4,000 a year, please, of a small bearing in which an upper and a lower door shaft of a robot's cabin end, one above the other on the same axis.

It sits in a reamed 10 mm hole in a 2 mm steel shelf; take the shelf's middle plane as datum. Each shaft ends in a 5.9 mm stub, which starts 0.5 mm from the datum with a 0.5 mm chamfer and runs outward for 7 mm. The upper door's arm must rest on the bearing at 7 mm above the datum. The lower door stands on its own shaft's clip, down at the cabin's floor; its arm begins 7 mm below the datum and needs 1 mm of end play.

The doors turn 100 degrees, weigh about 0.4 kg each and can press sideways with 100 N. No lubrication in service, and it has to stay in the hole without a fastener.

Slow quarter turns without grease suit acetal, and at this number it is moulded in one shot. One bush serves both shafts, so they share one hole and stay in line.

The bore is 6.1 mm, which gives the stubs 0.2 mm. The lower stub bears on 4.6 mm, so a side load of 100 N makes 100 / (5.9 × 4.6) = 3.7 MPa, little for acetal.

Above the shelf a collar 13 mm across passes the upper door's weight to the steel, and its top is the thrust face at 7 mm. Below, the bush ends at 6 mm, which leaves the lower arm its 1 mm of play. Where it passes through the sheet it is 10.08 mm across, so it holds by its press fit. Underneath it tapers to 9.5 mm, which guides it into the hole. Both ends of the bore are chamfered to lead the stubs in.

The part in CadQuery (millimetres):

```python
"""Pivot bush. The upper leaf stands on it; the lower one stands on its shaft's clip, with end play under this bush."""

import cadquery as cq

SHELF_T = 2
STUB_D = 6
PIVOT_BUSH_D, PIVOT_BUSH_HALF, END_PLAY = 10, 7, 1


def turned(profile):
    """The solid of a profile (radius, z) about the z axis."""
    return cq.Workplane("XZ").polyline(profile).close().revolve(360, (0, 0, 0), (0, 1, 0))


r, hole, half, t = PIVOT_BUSH_D / 2 + 0.04, STUB_D / 2 + 0.05, PIVOT_BUSH_HALF, SHELF_T / 2
low = END_PLAY - half

result = turned([(hole, low + 0.4), (hole + 0.4, low), (r - 0.3, low), (r, -t), (r, t), (6.5, t), (6.5, t + 2), (6.2, half), (hole + 0.4, half), (hole, half - 0.4)])
```
